Job: tie the bottom edge of a robot's ABS skirt to the body below, at eight points round a circle. Take the flat top of that body as datum. Under it, at a radius of 236 mm, stands an M4 threaded post at each point, below a 4.5 mm hole in the 3 mm thick top.

The skirt is 3 mm thick and leans inward. Its inner face is at a radius of 261 mm at the datum and 256 mm at 18 mm above. The front half of the skirt is fitted once and stays on. The rear half comes off for service from outside, and has a 4 mm hole at each of its points, 11 mm up and square to the wall. Use one design for all eight points. Expect knocks from shoes and trolleys. 800 a year, indoors.

One block has to serve a fixed front and a removable rear, so it offers both a glue face and a screw hole. I print it in ABS, which bonds to the ABS skirt and takes thread-forming screws.

It is an L, 24 mm wide. The foot is 5 mm thick with a 4.5 mm hole, so an M4 screw clamps it to the post. The upright part is 18 mm high and begins 8 mm outside that screw, which leaves room for its head and a key. Its outer face follows the skirt's slope, for an even glue line at the front and a firm seat at the rear.

A 2.8 mm pilot hole meets the skirt's hole at 11 mm, square to the wall, and runs about 12 mm into the block for a 3.5 mm screw. Printed on its foot, the block needs no supports, since the outer face leans inward as it rises.

CAD program (CadQuery, mm):

```python
"""Hem block.

The origin is on the post's axis at the foot's underside, 0.1 above the datum to leave room for paint; x points outward.
BODY, HEM_Z and WAIST_Z count heights from the floor, where the datum is at 224."""

import math
import cadquery as cq

CLEAR = {3: 3.4, 4: 4.5, 5: 5.5, 6: 6.6, 8: 9, 10: 10.5}
PILOT = {2.9: 2.3, 3.5: 2.8}  # for thread-forming screws
WALL = 3
DRAFT = 2
PAINT_T = 0.1
BODY = ((184, 0, 274, -274, 274, 2, 0), (224, 0, 264, -264, 264, 2, 0), (307, 0, 241, -241, 241, 2, 0),
        (425, 0, 205, -205, 205, 2, 0), (544, 0, 180, -179, 177, 2, 0), (662, 0, 171, -166, 157, 2.1, 0),
        (740, 0, 167, -159, 145, 2.2, 0), (830, 0, 157, -152, 132, 2.3, 0), (900, 0, 153, -148, 126, 2.6, 0),
        (1000, 0, 159, -136, 122, 3.4, 0), (1100, 0, 163, -112, 120, 4.5, 0), (1165, 0, 163, -95, 113, 5, 0),
        (1203, 0, 163, -82, 100, 5, 0), (1222, 0, 161, -68, 84, 5, 0), (1233, 0, 156, -50, 62, 4.8, 0),
        (1239, 0, 148, -26, 31, 4.4, 0), (1241, 0, 139, -6, 6, 4, 0))
HEM_Z = 224
WAIST_Z = 830
BLOCK_W, BLOCK_H, BLOCK_FOOT = 24, 18, 5
HEM_BLOCK_R = 236
HEM_BLOCK_Z = HEM_Z + PAINT_T


def sin(angle):
    return math.sin(math.radians(angle))


def cos(angle):
    return math.cos(math.radians(angle))


def tan(angle):
    return math.tan(math.radians(angle))


def faired(rows, count):
    """Rows along a fair curve through the given ones, closer together where these are close."""
    chords = [[v - u for u, v in zip(a, b)] for a, b in zip(rows, rows[1:])]
    steps = [math.hypot(c[0], max(map(abs, c[1:5]))) ** 0.6 for c in chords]
    rates = [[v / h for v in c] for c, h in zip(chords, steps)]
    slopes = [rates[0], *([2 * p * q / (p + q) if p * q > 0 else 0 for p, q in zip(a, b)] for a, b in zip(rates, rates[1:])), rates[-1]]
    out = []
    for i in range(count):
        s, k = i * sum(steps) / (count - 1), 0
        while k < len(steps) - 1 and s > steps[k]:
            s, k = s - steps[k], k + 1
        t, h = s / steps[k], steps[k]
        out.append([(1 + 2 * t) * (1 - t) ** 2 * a + t * (1 - t) ** 2 * h * p + t * t * (3 - 2 * t) * b + t * t * (t - 1) * h * q
                    for a, b, p, q in zip(rows[k], rows[k + 1], slopes[k], slopes[k + 1])])
    return out


def spot(row, turn):
    """A point of a row's outline; full sections lean in from their widest line, for draft."""
    z, middle, half, front, rear, n, widest = row
    reach = (abs(cos(turn)) ** n + abs(sin(turn)) ** n) ** (-1 / n)
    y = reach * sin(turn) * (rear - widest if sin(turn) > 0 else widest - front)
    return cq.Vector(middle + reach * cos(turn) * (half - tan(DRAFT) * (n - 2) / 3 * abs(y)), widest + y, z)


def normal(below, row, above, turn):
    return (spot(row, turn + 0.5) - spot(row, turn - 0.5)).cross(spot(above, turn) - spot(below, turn)).normalized()


def skin(fine, inset, low, high):
    """The rear half of a solid lofted through the rows that span low to high, inset from their surface."""
    picks = [i for i in range(0, len(fine), 10) if fine[min(i + 10, len(fine) - 1)][0] > low and fine[max(i - 10, 0)][0] < high]
    turns = [6 * k for k in range(31)]
    wires = []
    for i in picks:
        near = fine[max(i - 1, 0)], fine[i], fine[min(i + 1, len(fine) - 1)]
        points = [spot(fine[i], turn) - normal(*near, turn) * inset for turn in turns]
        first, last = (cq.Vector(p.x, 0, p.z) for p in (points[0], points[-1]))
        points = [first, *points[1:-1], last]
        if i in (picks[0], picks[-1]):  # flat ends
            middle = sum(q.z for q in points) / len(points)
            points = [cq.Vector(p.x, p.y, middle) for p in points]
        curve = cq.Edge.makeSpline(points, parameters=list(range(31)))
        wires.append(cq.Wire.assembleEdges([curve, cq.Edge.makeLine(points[-1], points[0])]))
    return cq.Solid.makeLoft(wires)


def on_skin(fine, z):
    """The point in the middle of the rear surface at z, and the direction out of the surface there."""
    k = next(i for i, row in enumerate(fine) if row[0] > z)
    below, above = fine[k - 1], fine[k]
    row = [a + (b - a) * (z - below[0]) / (above[0] - below[0]) for a, b in zip(below, above)]
    return spot(row, 90), normal(below, row, above, 90)


body_rows = faired(BODY, 40 * len(BODY) + 1)
skirt = (
    cq.Workplane(obj=skin(body_rows, WALL, HEM_Z - 20, WAIST_Z + 20))
    .rotate((0, 0, 0), (0, 0, 1), -90)
    .translate((-HEM_BLOCK_R, 0, -HEM_BLOCK_Z))
)

point, way = on_skin(body_rows, HEM_Z + 11)
HEM_SCREW = cq.Plane(
    origin=(point.y - HEM_BLOCK_R, 0, point.z - HEM_BLOCK_Z),
    xDir=(0, 1, 0),
    normal=(way.y, 0, way.z),
)

block = (
    cq.Workplane("XY", origin=(12, 0, 0))
    .box(40, BLOCK_W, BLOCK_FOOT, centered=(True, True, False))
    .union(cq.Workplane("XY", origin=(20, 0, 0)).box(24, BLOCK_W, BLOCK_H, centered=(True, True, False)))
    .intersect(skirt)
    .cut(cq.Workplane("XY").circle(CLEAR[4] / 2).extrude(BLOCK_FOOT))
    .cut(cq.Workplane(HEM_SCREW).circle(PILOT[3.5] / 2).extrude(-15))
)

result = block
```
